Here's a small one: the base for the lock that keeps a saw's turning table still. 60 a year.

The lock is a round steel body with a 120 mm flange, 10 thick, held by four M10 x 20 screws on a 96 circle, at 45 degrees to the frame's tubes. Fitters shift it a little on its screws until the table is square. It stands on top of a frame of 120 mm square tubes, over a T-joint between a 12 mm and an 8 mm wall; your part is welded there.

A spring inside the body pushes a 40 mm pin up into the table, and your part closes the body's open lower end. Oil pulls the pin down onto it with 5 kN, after the spring's push is taken off, and lifts the body with 5.5 kN. In the cut, the table pushes the pin sideways with 1.4 kN, about 130 above your part.

The tube walls are no place for these threads: they are only 12 and 8 thick, and the T-joint's weld runs beneath the lock. A separate pad, welded over the joint, gives a flat seat and sound thread.

It is a 130 mm square, 15 thick, sawn from bright S235 flat bar. Bright bar is flat enough for the flange as it comes, so nothing has to be milled. The square leaves 5 round the flange for shifting the lock.

Four M10 threads go right through. With a 10 mm flange the screws reach 10 into the pad, one diameter, and stop 5 short of the tube.

The loads are small for that. The oil's 5.5 kN puts about 1.4 kN on each screw. The side push gives 1.4 x 130 = 182 N m, or about 1.3 kN on each of the two screws in tension.

The middle is left solid, because the spring stands there and the pin stops on it.

The part in FreeCAD (millimetres):

```python
"""Index seat."""

import math

import FreeCAD as App
import Part
from FreeCAD import Vector

INDEX_FLANGE_D = 120
INDEX_SEAT_T = 15


def around(circle, count, first=45, z=0):
    angles = [math.radians(first + k * 360 / count) for k in range(count)]
    return [Vector(circle / 2 * math.cos(a), circle / 2 * math.sin(a), z) for a in angles]


INDEX_BOLTS = around(96, 4)


def plate(w, h, t, d, places):
    """A flat piece on z = 0 with through holes of one diameter at the places."""
    piece = Part.makeBox(w, h, t, Vector(-w / 2, -h / 2, 0))
    return piece.cut([Part.makeCylinder(d / 2, t, place) for place in places])


result = plate(INDEX_FLANGE_D + 10, INDEX_FLANGE_D + 10, INDEX_SEAT_T, 10, INDEX_BOLTS)
Part.show(result)
```
